A caster at the front of an indoor goods robot turns freely about an upright pin. Design that pin; four are needed each year.

Heights are in mm from the underside of the fork's top plate.
- Fork plate: 6 thick, hole 17.2.
- Two ball bearings, 17 x 35 x 10, at heights 10 to 20 and 40 to 50, with a loose spacer between their inner rings.
- On top of them: a washer 2 thick, bore 13, and an M12 locknut 14.4 high overall.
- A soft dust cap closes the housing, with its ceiling at 69.
- The wheel pushes up with 520 N, 48 away from the pin's axis.
- The fork plate must not rub on the bearing's outer ring.

The offset wheel bends the pin with 520 x 0.048 = 25 N m. At the 17 mm journal the modulus is 482 mm³, which gives 52 MPa, so plain S355 is enough, and it welds to the fork. All its working surfaces are round, so it is turned from bar.

From below, a 17 mm spigot 6 long fills the fork plate. A collar of 22, 4 high, then rests on the plate and carries the lower inner ring, clear of the outer one. The journal is 16.98, so the bearings slide on by hand.

It stops at 48.5, which is 1.5 short of the upper bearing's top face. The nut therefore clamps rings and spacer, and never bottoms on the shoulder. A 9.4 groove lets the thread run out; it lies above the bending load. M12 thread follows up to 68, enough for the whole locknut and still under the cap. A centre hole in the top supports the long end in the lathe.

The model, in build123d:

```python
"""Caster stem."""

import math
from build123d import *

UP = (0, 0, 1)
DOWN = (0, 0, -1)
ON_BASE = (Align.CENTER, Align.CENTER, Align.MIN)
B6003 = (17, 35, 10)
CROWN_T = 6
COLLAR_D = 22
COLLAR_H = 4
STEM_L = 68
CENTRE_HOLE = 2.5  # depth of a 60 degree centre
STEM_STEPS = (0, (B6003[0], CROWN_T), (COLLAR_D, CROWN_T + COLLAR_H), (B6003[0] - 0.02, 48.5), (9.4, 51.5), (12, STEM_L))


def seat(at, z=UP, x=None):
    """A place whose z and x axes point the given ways."""
    return Location(Plane(origin=at, x_dir=x, z_dir=z))


def centre_hole(z, way):
    with Locations(seat((0, 0, z), way)):
        Cone(CENTRE_HOLE * math.tan(math.radians(30)), 0, CENTRE_HOLE, align=ON_BASE, mode=Mode.SUBTRACT)


def polygon(points, plane=Plane.XY, radius=0):
    with BuildSketch(plane) as sketch:
        with BuildLine():
            Polyline(*points, close=True)
        make_face()
        if radius:
            fillet(sketch.vertices(), radius)
    return sketch.sketch


def contour(steps, inside=False, edge=0.5):
    """(diameter, z) along a turned surface, with a chamfer on each corner that stands out."""
    sign, z0, points = -1 if inside else 1, steps[0], []
    for k, (d, z1) in enumerate(steps[1:], 1):
        drops = [k + way in (0, len(steps)) or sign * (d - steps[k + way][0]) > 2.5 * edge for way in (-1, 1)]
        points += [(d - 2 * sign * edge, z0), (d, z0 + edge)] if drops[0] else [(d, z0)]
        points += [(d, z1 - edge), (d - 2 * sign * edge, z1)] if drops[1] else [(d, z1)]
        z0 = z1
    return points


def half_section(steps, bores=None, edge=0.5):
    outside = contour(steps, edge=edge)
    inside = contour(bores, True, edge) if bores else [(0, outside[0][1]), (0, outside[-1][1])]
    return polygon([(d / 2, z) for d, z in outside + inside[::-1]], Plane.XZ)


with BuildPart() as stem:
    revolve(half_section(STEM_STEPS), Axis.Z)
    centre_hole(STEM_L, DOWN)

result = stem.part
```
